- Roof of a quadcopter's body; the battery and an action camera are strapped on it.
- Datum: craft centre, nose toward -y.
- Rests on eight posts, each with an M3 screw from above: (±13, -64), (±14, ±28) and (±11.5, 72).
- Two 20 mm straps pass beneath it and round its sides, between the posts at y = ±28.
- Payload: 380 g, which is 30 N at 8 g.
- Propellers turn at its height, 65 mm in radius about (±88.5, ±70).
- A camera lens, 14.4 mm across, tilts up to 40 degrees about an axis at y = -55.5, 12 mm under the plate. It must not be blocked.
- Two 3.8 mm battery leads rise side by side at y = 76.
- Keep it light. 150 a year.

I rout this from 2 mm phenolic laminate. A formed tray would need tooling, and a flat plate does the job.

The plate is 36.8 mm wide between the middle posts and narrower toward both ends, where the propellers come closest. At the front it splits into two ears that reach the posts, and the gap between them lets the lens swing up. A 10 mm notch at the tail passes the battery leads.

To save mass, five diamonds run along the middle with darts between them, a smaller diamond lies ahead of them, and there are narrow slots at the sides. Between the middle posts, the section through the pair of darts at y = -5.5 is the weakest, with about 20 mm of width left. If all 30 N stood there, between posts 56 mm apart, the moment would be 404 N mm on 13.5 mm³, or 30 MPa. The laminate bears about 100.

All window corners have a 1 mm radius. The straps go round the edges, not through the slots.

The model, in CadQuery:

```python
"""Top plate."""

import cadquery as cq

CORNERS = [(-1, -1), (1, -1), (1, 1), (-1, 1)]  # front right, front left, rear left, rear right
SIDES = (-1, 1)
PLATE_T = 2
M3_CLEAR = 3.2
NOSE_POST, ROOT_POST, TAIL_POST = (13, -64), (14, 28), (11.5, 72)
TOP_EDGE = [(8.5, -57, 3.5), (9.7, -63.5, 5), (9.7, -67.3, 3), (16.3, -67.3, 3), (16.3, -58, 20), (15.6, -52, 20), (15.6, -38, 8),
            (18.4, -29, 8), (18.4, 30, 6), (15, 38, 8), (15.8, 77, 4), (5, 77, 1.5), (5, 72.5, 2)]
WINDOW_R = 1  # corners of all windows
LATTICE_START, LATTICE_PITCH, LATTICE_COUNT = -31, 17, 5
DIAMOND = (11, 10.5)
DART = [(2, 0), (8.6, -6), (8.6, 6)]
NOSE_DIAMOND, NOSE_DIAMOND_Y = (7, 8), -48
SLOT_W = 2.2
STRAP_SLOT, STRAP_SLOT_L = (13, 1), 34
TAIL_SLOT, TAIL_SLOT_L = (9, 59), 14
SHORT_SLOT, SHORT_SLOT_L = (4.5, 63), 6


def pair(x, y):
    return [(side * x, y) for side in SIDES]


def four(x, y):
    return [(sx * x, sy * y) for sx, sy in CORNERS]


def across_y(corners):
    """The other half of an outline that is symmetric about the y axis."""
    return [(-x, y, r) for x, y, r in reversed(corners)]


def outline(corners):
    """A prism of the plate's thickness from corners (x, y, radius)."""
    points = [cq.Vector(x, y, 0) for x, y, _ in corners]
    face = cq.Face.makeFromWires(cq.Wire.makePolygon(points, close=True))
    for point, (_, _, radius) in zip(points, corners):
        vertex = min(face.Vertices(), key=lambda v: (v.Center() - point).Length)
        face = face.fillet2D(radius, [vertex])
    return cq.Workplane(obj=face.outerWire()).toPending().extrude(PLATE_T)


def diamond(width, length):
    return outline([(width / 2, 0, WINDOW_R), (0, length / 2, WINDOW_R), (-width / 2, 0, WINDOW_R), (0, -length / 2, WINDOW_R)])


SHORT_POSTS = four(*ROOT_POST) + pair(*TAIL_POST)
NOSE_POSTS = pair(*NOSE_POST)


def lattice():
    """Diamonds along the middle with darts between them."""
    window = diamond(*DIAMOND).val()
    dart = outline([(x, y, WINDOW_R) for x, y in DART]).val()
    diamonds = [(0, LATTICE_START + k * LATTICE_PITCH) for k in range(LATTICE_COUNT)]
    darts = [
        cq.Location(cq.Vector(0, LATTICE_START + (k + 0.5) * LATTICE_PITCH, 0), cq.Vector(0, 0, 1), angle)
        for k in range(LATTICE_COUNT - 1)
        for angle in (0, 180)
    ]
    return (
        cq.Workplane("XY").pushPoints(diamonds).eachpoint(lambda loc: window.moved(loc)).vals()
        + cq.Workplane("XY").pushPoints(darts).eachpoint(lambda loc: dart.moved(loc)).vals()
    )


def top_outline():
    return outline(TOP_EDGE + across_y(TOP_EDGE))


plate = (
    top_outline()
    .cut(cq.Workplane(obj=cq.Compound.makeCompound(lattice())))
    .cut(diamond(*NOSE_DIAMOND).translate((0, NOSE_DIAMOND_Y, 0)))
)

for place, length in ((STRAP_SLOT, STRAP_SLOT_L), (TAIL_SLOT, TAIL_SLOT_L), (SHORT_SLOT, SHORT_SLOT_L)):
    plate = plate.cut(cq.Workplane("XY").pushPoints(pair(*place)).slot2D(length, SLOT_W, 90).extrude(PLATE_T))

plate = plate.cut(cq.Workplane("XY").pushPoints(NOSE_POSTS + SHORT_POSTS).circle(M3_CLEAR / 2).extrude(PLATE_T))

result = plate
```
